- Carries a robot's wheel and, inside it, the wheel's motor.
- Datum: centre of the foot's flat underside; z down, y along the axle.
- Foot: 3.4 mm screw holes at x = ±13, y = ±5, and a 9.3 mm centring hole. Its 2.9 mm thread-forming screws reach 7 mm into this part.
- Axle: at z = 57. The tyre is 80 mm across and 32 mm wide, centred on y = 0, and open toward -y.
- Wheel bearing: 25 x 37 x 7 mm, centred on y = 0. Its inner ring, 28.8 mm outside, sits on this part.
- Motor: 20 mm across, 49 mm long, face at y = 22, with a 7 mm boss and two M2.5 threads at x = ±7.5. It goes in from -y, and its 3 mm lead leaves there and goes up.
- The turning hub starts at y = 25.
- Load at the ground: 19 N upward and as much sideways.
- Sand. Six a year.

If they were milled, plate, arm, cup and lead holder would be several parts, so the bracket is sintered in PA12 as one piece. It lies on its side, which puts arm and gusset in the layers. Only the bearing's seat is milled, to 24.98 mm.

The arm goes down beside the tyre with 2 mm of room. Its worst load is 19 N sideways at the ground, 90 mm below the top plate, plus 19 N at 21 mm: 2.1 N m. The arm is 32 mm wide and 6 mm thick, so that makes about 11 MPa. A gusset stiffens its corner.

The motor slides into a 20.4 mm cup and is screwed to a 2.5 mm floor. A 28 mm shoulder stops the bearing and touches only its inner ring. Beyond the seat the cup is 0.3 mm smaller in radius, so the bearing slides on easily. Vents let the motor's heat out. The top plate is 7 mm thick, for the foot's screws, and has a 9 mm pilot.

The part in FreeCAD (millimetres):

```python
"""Motor bracket. Here z points up, and the origin lies 51 mm above the foot's underside, the brief's datum."""

import FreeCAD as App
import Part
from FreeCAD import Vector

FORK_IN = 18.5
LEAD_IN, FINE_LEAD_IN = 0.5, 0.3
PILOT = {2.2: 1.7, 2.9: 2.3, 3.5: 2.8}  # for thread-forming screws in nylon and resin
LEAD_D = 3  # the motor's six-core lead
HOLDER_L, HOLDER_W, HOLDER_LIP, HOLDER_MOUTH = 4, 6.5, 2.5, 0.7  # lugs that grip the leads; the mouth in diameters
FOOT_DEPTH = 51
TOOL_SCREWS = [(x, y) for x in (-13, 13) for y in (-5, 5)]
TOOL_PILOT_D, TOOL_PILOT_H = 9, 3
WHEEL_DEPTH = 108
MOTOR_D = 20
MOTOR_L = 49
MOTOR_FACE = 22
MOTOR_BOSS_D = 7
MOTOR_HOLES = 15
MOTOR_CLEAR = 2.9
MOTOR_SINK = 5.6
BRACKET_AT, BRACKET_T, BRACKET_TOP_T, BRACKET_HALF, BRACKET_HOLDER_AT = -24, 6, 7, 17, 80
CUP_D, CUP_FLOOR, CUP_VENT = 28, 2.5, (11, 6)
WHEEL_BEARING_BORE = 25
WHEEL_BEARING_W = 7
CUP_PLAY = 0.02
CUP_END_PLAY = 0.4
MOTOR_BACK = MOTOR_FACE - MOTOR_L
X, Y, Z = Vector(1, 0, 0), Vector(0, 1, 0), Vector(0, 0, 1)


def bore(part, at, along, d, depth):
    return part.cut(Part.makeCylinder(d / 2, depth, at, along))


def countersink(part, at, along, d, head):
    return part.cut(Part.makeCone(head / 2, d / 2, (head - d) / 2, at, along))


def seat(part, at, along, d, depth, lead_in=LEAD_IN):
    """A bore with a lead-in."""
    part = bore(part, at, along, d, depth)
    return countersink(part, at, along, d, d + 2 * lead_in)


def keyhole(part, length, lip, d=LEAD_D):
    """It grips a lead, which runs along z and is pressed in from +x."""
    mouth = HOLDER_MOUTH * d
    part = part.cut(Part.makeCylinder(d / 2, length, Vector(0, 0, -length / 2)))
    return part.cut(Part.makeBox(lip, mouth, length, Vector(0, -mouth / 2, -length / 2)))


def lead_holder(place, stalk):
    """A lug with a keyhole."""
    lug = Part.makeBox(stalk + HOLDER_LIP, HOLDER_W, HOLDER_L, Vector(-stalk, -HOLDER_W / 2, -HOLDER_L / 2))
    return keyhole(lug, HOLDER_L, HOLDER_LIP).transformed(place.toMatrix())


def spun(profile):
    """A solid of revolution about z from its (radius, z) corners."""
    points = [Vector(r, 0, z) for r, z in profile]
    return Part.Face(Part.makePolygon(points + points[:1])).revolve(Vector(0, 0, 0), Z, 360)


def peg(d, start, end, lead_in=FINE_LEAD_IN):
    """A pin on the z axis, with a lead-in at its upper end."""
    return spun([(0, start), (d / 2, start), (d / 2, end - lead_in), (d / 2 - lead_in, end), (0, end)])


def tool_pilot():
    return peg(TOOL_PILOT_D, 0, TOOL_PILOT_H, LEAD_IN).translated(Vector(0, 0, -FOOT_DEPTH))


AXLE = App.Placement(Vector(0, 0, -WHEEL_DEPTH), App.Rotation(X, -90))  # its z runs along +y
BRACKET_HOLDER = App.Placement(Vector(0, MOTOR_BACK - HOLDER_LIP, -BRACKET_HOLDER_AT), App.Rotation(Z, -90))


def cup_profile():
    """Along the axle: the shoulder, the bearing's seat with its lead-in, and the thinner end that the bearing passes."""
    r, half = (WHEEL_BEARING_BORE - CUP_PLAY) / 2, WHEEL_BEARING_W / 2 + CUP_END_PLAY
    end = MOTOR_FACE + CUP_FLOOR
    return [(0, BRACKET_AT), (CUP_D / 2, BRACKET_AT), (CUP_D / 2, -half), (r, -half), (r, half), (r - FINE_LEAD_IN, half + 1),
            (r - FINE_LEAD_IN, end - LEAD_IN), (r - FINE_LEAD_IN - LEAD_IN, end), (0, end)]


under, inner = FOOT_DEPTH + BRACKET_TOP_T, BRACKET_AT + BRACKET_T

foot = Part.makeBox(2 * BRACKET_HALF, FORK_IN - BRACKET_AT, BRACKET_TOP_T, Vector(-BRACKET_HALF, BRACKET_AT, -under))
foot = foot.makeFillet(1, [e for e in foot.Edges if e.BoundBox.ZLength > BRACKET_TOP_T / 2])

# down the wheel's side
arm_half, arm_end = BRACKET_HALF - 1, -WHEEL_DEPTH - BRACKET_HALF + 1
arm = Part.makeBox(2 * arm_half, BRACKET_T, -under - arm_end, Vector(-arm_half, BRACKET_AT, arm_end))
arm = arm.makeFillet(5, [e for e in arm.Edges
                         if e.BoundBox.YLength > BRACKET_T / 2 and e.CenterOfMass.z < arm_end + 1])

# gusset over the tyre
gusset_half = BRACKET_HALF - 2
gusset = Part.Face(Part.makePolygon([
    Vector(-gusset_half, inner, -under),
    Vector(-gusset_half, inner, -under - 10),
    Vector(-gusset_half, inner + 16, -under),
    Vector(-gusset_half, inner, -under),
])).extrude(Vector(2 * gusset_half, 0, 0))

holder = lead_holder(BRACKET_HOLDER, BRACKET_AT - MOTOR_BACK + HOLDER_LIP)

# cup for the motor, inside the wheel
cup = spun(cup_profile()).transformed(AXLE.toMatrix())

bracket = foot.multiFuse([tool_pilot(), arm, gusset, holder, cup]).removeSplitter()
bracket = seat(bracket, Vector(0, BRACKET_AT, -WHEEL_DEPTH), Y, MOTOR_D + 0.4, MOTOR_FACE - BRACKET_AT)
bracket = seat(bracket, Vector(0, MOTOR_FACE, -WHEEL_DEPTH), Y, MOTOR_BOSS_D + 0.3, CUP_FLOOR)

# vents beside the motor's can
vent_r = CUP_VENT[1] / 2
vent_at = (inner - WHEEL_BEARING_W / 2) / 2
y0, y1 = vent_at - CUP_VENT[0] / 2 + vent_r, vent_at + CUP_VENT[0] / 2 - vent_r
z0, z1 = -WHEEL_DEPTH - vent_r, -WHEEL_DEPTH + vent_r
vent = Part.Wire([
    Part.LineSegment(Vector(-CUP_D, y0, z0), Vector(-CUP_D, y1, z0)).toShape(),
    Part.Arc(Vector(-CUP_D, y1, z0), Vector(-CUP_D, y1 + vent_r, -WHEEL_DEPTH), Vector(-CUP_D, y1, z1)).toShape(),
    Part.LineSegment(Vector(-CUP_D, y1, z1), Vector(-CUP_D, y0, z1)).toShape(),
    Part.Arc(Vector(-CUP_D, y0, z1), Vector(-CUP_D, y0 - vent_r, -WHEEL_DEPTH), Vector(-CUP_D, y0, z0)).toShape(),
])
bracket = bracket.cut(Part.Face(vent).extrude(Vector(2 * CUP_D, 0, 0)))

for x in (-MOTOR_HOLES / 2, MOTOR_HOLES / 2):
    mouth = Vector(x, MOTOR_FACE + CUP_FLOOR, -WHEEL_DEPTH)
    bracket = bore(bracket, mouth, -Y, MOTOR_CLEAR, CUP_FLOOR)
    bracket = countersink(bracket, mouth, -Y, MOTOR_CLEAR, MOTOR_SINK)
for x, y in TOOL_SCREWS:
    bracket = bore(bracket, Vector(x, y, -FOOT_DEPTH), -Z, PILOT[2.9], BRACKET_TOP_T + 2)

result = bracket.removeSplitter()
Part.show(result)
```
